When someone shoves our serving robot, a small roller under the edge of its floor plate touches down and can take the whole 580 N for a moment. The 3 mm plate can't bear that so far out. Design the brace that carries the load up to the deck above.

The datum is the roller's vertical M8 screw, on the plate's top face; its head is 14 mm across and clamps whatever lies there. The deck above offers an upright face 88 mm further in, looking outward, with an M5 thread 189.5 mm above the plate. Four to a robot, 600 a year, indoors.

The brace works in compression, so buckling sizes it. I run a straight strip from the roller's foot up to the deck's face, leaning at 68 degrees. Along it, 580 N becomes 580 / sin 68° = 626 N.

The leaning part is about 192 mm long. In aluminium, 20 wide and 3 thick, it buckles near 840 N with hinged ends; 2 mm would go at 250. So it is 3 mm 5052-H32, which takes a bend with an inner radius of one thickness.

It is a laser-cut strip with two bends and no welds. The foot lies flat under the M8 head, 10 mm outside the screw and 16 inside, so the bend starts close to the load. The top turns upright against the deck's face and ends 10 mm above the M5 screw. Tumbling takes off the burrs.

CAD program (CadQuery, mm):

```python
"""Roller strut. About the roller's screw, on the bottom deck; it leans inward along +x."""

import math
import cadquery as cq

SHEET = 3
CLEAR = {3: 3.4, 4: 4.5, 5: 5.5, 6: 6.6, 8: 9, 12: 13.5}  # clearance holes, ISO 273 medium
DECK_Z = 100
LOWER_PILLAR = 200
MIDDLE_Z = DECK_Z + SHEET + LOWER_PILLAR
STRUT_REACH, STRUT_W, STRUT_FOOT, STRUT_ANGLE, STRUT_SCREW_Z = 88, 20, (10, 16), 68, MIDDLE_Z - 10.5  # its foot, outside and inside the screw


def bends(points):
    first, second = [cq.selectors.NearestToPointSelector((x, 0, z)) for x, z in points[1:3]]
    return first + second


t, (toe, heel), slope = SHEET, STRUT_FOOT, math.radians(STRUT_ANGLE)
knee, screw_z = (STRUT_REACH - heel) * math.tan(slope), STRUT_SCREW_Z - DECK_Z - SHEET
outside = [(-toe, 0), (heel, 0), (STRUT_REACH, knee), (STRUT_REACH, screw_z + toe)]
inside = [(-toe, t), (heel - t * math.tan(slope / 2), t), (STRUT_REACH - t, knee + t * math.tan(math.pi / 4 - slope / 2)), (STRUT_REACH - t, screw_z + toe)]

strut = (
    cq.Workplane("XZ")
    .polyline(outside + inside[::-1])
    .close()
    .extrude(STRUT_W / 2, both=True)
    .edges(bends(inside))
    .fillet(t)
    .edges(bends(outside))
    .fillet(2 * t)
)
foot_hole = cq.Workplane("XY").circle(CLEAR[8] / 2).extrude(2 * t, both=True)
screw_hole = (
    cq.Workplane("YZ", origin=(STRUT_REACH, 0, screw_z))
    .circle(CLEAR[5] / 2)
    .extrude(2 * t, both=True)
)

result = strut.cut(foot_hole).cut(screw_hole)
```
